- Floor of a heavy robot's turning frame. It joins slewing ring, swing reducer and frame, and houses the swing gears. 40 a year.
- Datum: swing axis, and the top face of the ring's inner race (z = 0).
- Ring: bore 620 mm, 24 M20 on 690 mm. Its fixed outer race, from 790 to 950 mm across, has its top at z = −8.
- Reducer below: 220 mm spigot, 8 mm high; 16 M16 on 310 mm; peak 25 kN m.
- Frame above: flat floor, 632 mm opening, about 990 mm outside, held by the ring's M20 and placed by two 12 mm dowels on 840 mm, in line with the stop dog.
- Gears in grease, z = 58 to 98: a wheel of 148 mm tip radius on the axis, a pinion of 52 mm at 192 mm. The screw in the pinion's end reaches down to z = 36. A 20 mm plate with the motor closes them at z = 125.
- End of travel: fixed buffers at 550 mm radius, centred at z = −45, push with 260 kN. The fixed rim lies at z = −95; the stop between the buffers rises from it to z = −11.
- Zero: a 16 mm setting pin passes down through this part into the rim, at 550 mm radius and 10° from the stop dog, anticlockwise from above.
- Tilting moment: up to 172 kN m.

One piece has to centre three neighbours and hold grease, so I cast it in ductile iron and mill it.

- **Plate:** 35 mm thick, clamped between frame and ring. The worst M20 gets 4 × 172 / (24 × 0.69) = 42 kN.
- **Centring:** a 619.92 mm spigot enters the ring, a 220 mm bore takes the reducer, and two 12 mm dowels place the frame.
- **Reducer joint:** sixteen M16 at about 100 kN grip with 16 × 100 × 0.15 × 0.155 = 37 kN m, against 25.
- **Gear well:** a pear-shaped wall, 180 mm radius round the wheel and 70 mm round the pinion. Its 30 mm rim takes eight M8 and two dowels, which fix the gears' centre distance.
- **Stop dog:** it hangs 69 mm down from a thick lug at the edge, to z = −75. At its root, about 69 × 80 mm, 260 kN on a 39 mm lever gives about 160 MPa.
- **Clamping holes:** four, closed afterwards with M10 plugs.

The part in CadQuery (millimetres):

```python
"""Turntable."""

import math
import cadquery as cq

STOCK = 4  # on cast faces and bores that are machined
PLAY = 0.08  # comes off a spigot that slides into its H7 seat
TOOLING = 9  # through holes by which a casting is screwed to the table
CLEAR = {16: 17.5, 20: 22}  # ISO 273
SWING_OUTPUT = (310, 16, 16)  # pcd, count, size
SWING_SPIGOT = 220
SPIGOT = 8  # height of the pilots on reducers
SWING_OFFSET = 4 * (24 + 72) / 2
SLEW_RACE = 790
SLEW_BORE = 620
SLEW_INNER = (690, 24, 20)  # pcd, count, size
TABLE_T = 35
WELL_TOP = 125


def level(z, way=1):
    return cq.Workplane(cq.Plane((0, 0, z), (1, 0, 0), (0, 0, way)))


def polar(r, degrees):
    return r * math.cos(math.radians(degrees)), r * math.sin(math.radians(degrees))


def pear(r0, r1, distance, z0, z1):
    """Two circles, at the origin and along +x, with their tangents, from z0 to z1."""
    angle = math.degrees(math.acos((r0 - r1) / distance))
    (ax, ay), (bx, by) = polar(r0, angle), polar(r1, angle)
    return (
        cq.Workplane("XY", origin=(0, 0, z0))
        .moveTo(ax, ay)
        .threePointArc((-r0, 0), (ax, -ay))
        .lineTo(distance + bx, -by)
        .threePointArc((distance + r1, 0), (distance + bx, by))
        .close()
        .extrude(z1 - z0)
    )


def drill(d, depth, tap=0, thread=0):
    """The metal that a drill takes away below the origin, with its point and any thread."""
    r = d / 2
    mouth = [(tap / 2, 0), (tap / 2, -thread), (r, -thread)] if tap else [(r, 0)]
    return (
        cq.Workplane("XZ")
        .polyline([(0, 0), *mouth, (r, -depth), (0, -depth - 0.3 * d)])
        .close()
        .revolve(360, (0, 0), (0, 1))
        .val()
    )


RIM_R = 595
STOP_R = 550
SWING_ZERO = 10  # degrees from the stop dog to the zero pin's hole
TABLE_R, WELL_R, WELL_LOBE, WELL_RIM = 505, 180, 70, 30
WELL_HOLES = [polar(WELL_R + WELL_RIM / 2, a) for a in (65, 110, 157, -65, -110, -157)] + [(165, 122), (165, -122)]
WELL_DOWELS = [polar(WELL_R + WELL_RIM / 2, a) for a in (76, -122)]
DOG_H, DOG_L = 75, 80  # the dog that meets the swing stop
DOG_PROFILE = [(-38, 4), (-12, -DOG_H), (12, -DOG_H), (38, 4)]
DOG_LUG_TOP, DOG_LUG_T, DOG_LUG_HALF = 48, 54, 20
DOG_LUG = [
    (450, 8),
    (480, 8),
    (486, DOG_LUG_TOP - DOG_LUG_T),
    (RIM_R, DOG_LUG_TOP - DOG_LUG_T),
    (RIM_R, DOG_LUG_TOP - 16),
    (RIM_R - 16, DOG_LUG_TOP),
    (528, DOG_LUG_TOP),
    (520, TABLE_T - 1),
    (450, TABLE_T - 1),
]
TABLE_PLUGS = [polar(270, a) for a in (60, 140, 220, 300)]  # they close the tooling holes
FRAME_DOWELS = [(0, 420), (0, -420)]

pilot, spigot = SWING_SPIGOT / 2, (SLEW_BORE - PLAY) / 2
TABLE_PROFILE = [
    (pilot, 1),
    (pilot + 1, 0),
    (SLEW_BORE / 2 - 18, 0),
    (SLEW_BORE / 2 - 18, -STOCK),
    (SLEW_BORE / 2 - 17, -STOCK),
    (SLEW_BORE / 2 - 14, -SPIGOT),
    (spigot, -SPIGOT),
    (spigot, 0),
    (SLEW_RACE / 2 - 34 / 7, 0),
    (SLEW_RACE / 2 - 4, 3),
    (TABLE_R, 3),
    (TABLE_R, TABLE_T),
    (314 + 4 / 3, TABLE_T),
    (314, TABLE_T - 2),
    (170, TABLE_T - 2),
    (170 - 1 / 3, TABLE_T),
    (pilot, TABLE_T),
]

table = (
    cq.Workplane("XZ")
    .polyline(TABLE_PROFILE)
    .close()
    .revolve(360, (0, 0), (0, 1))
    .edges(cq.selectors.RadiusNthSelector(-1))
    .edges("<Z")
    .fillet(6)
)

# lug for the dog
lug = (
    cq.Workplane("XZ")
    .polyline(DOG_LUG)
    .close()
    .revolve(2 * DOG_LUG_HALF, (0, 0), (0, 1))
    .rotate((0, 0, 0), (0, 0, 1), -90 - DOG_LUG_HALF)
)

dog = (
    cq.Workplane("XZ", origin=(0, DOG_L / 2 - STOP_R, 0))
    .polyline(DOG_PROFILE)
    .close()
    .extrude(DOG_L)
    .edges("|Y")
    .edges("<Z")
    .fillet(6)
)

# gear well
well = pear(WELL_R + WELL_RIM, WELL_LOBE + WELL_RIM, SWING_OFFSET, 20, WELL_TOP).cut(
    pear(WELL_R, WELL_LOBE, SWING_OFFSET, 0, 200)
)

turntable = table.union(lug).union(dog).union(well)

# slewing ring screws and reducer screws
for pcd, count, size in (SLEW_INNER, SWING_OUTPUT):
    turntable = (
        turntable.copyWorkplane(level(TABLE_T))
        .polarArray(pcd / 2, 180 / count, 360, count)
        .hole(CLEAR[size], TABLE_T + 1)
    )

# frame dowels
turntable = (
    turntable.copyWorkplane(level(TABLE_T))
    .pushPoints(FRAME_DOWELS)
    .cutEach(lambda loc: drill(12, 18).moved(loc), True)
)

# cover screws M8 and cover dowels, which fix the centre distance of the gears
turntable = (
    turntable.copyWorkplane(level(WELL_TOP))
    .pushPoints(WELL_HOLES)
    .cutEach(lambda loc: drill(6.8, 21.75, 8, 18).moved(loc), True)
    .pushPoints(WELL_DOWELS)
    .cutEach(lambda loc: drill(8, 14).moved(loc), True)
)

# zero pin
turntable = (
    turntable.copyWorkplane(level(DOG_LUG_TOP))
    .pushPoints([polar(STOP_R, SWING_ZERO - 90)])
    .hole(16, DOG_LUG_T + 1)
)

# tooling holes, tapped M10x1 for their plugs
turntable = (
    turntable.copyWorkplane(level(TABLE_T - 2))
    .pushPoints(TABLE_PLUGS)
    .cutEach(lambda loc: drill(TOOLING, 43, 10, 11).moved(loc), True)
)

# tooling counterbores
turntable = (
    turntable.copyWorkplane(level(-STOCK - 1, -1))
    .pushPoints(TABLE_PLUGS)
    .cutEach(lambda loc: drill(24, STOCK + 6).moved(loc), True)
)

result = turntable
```
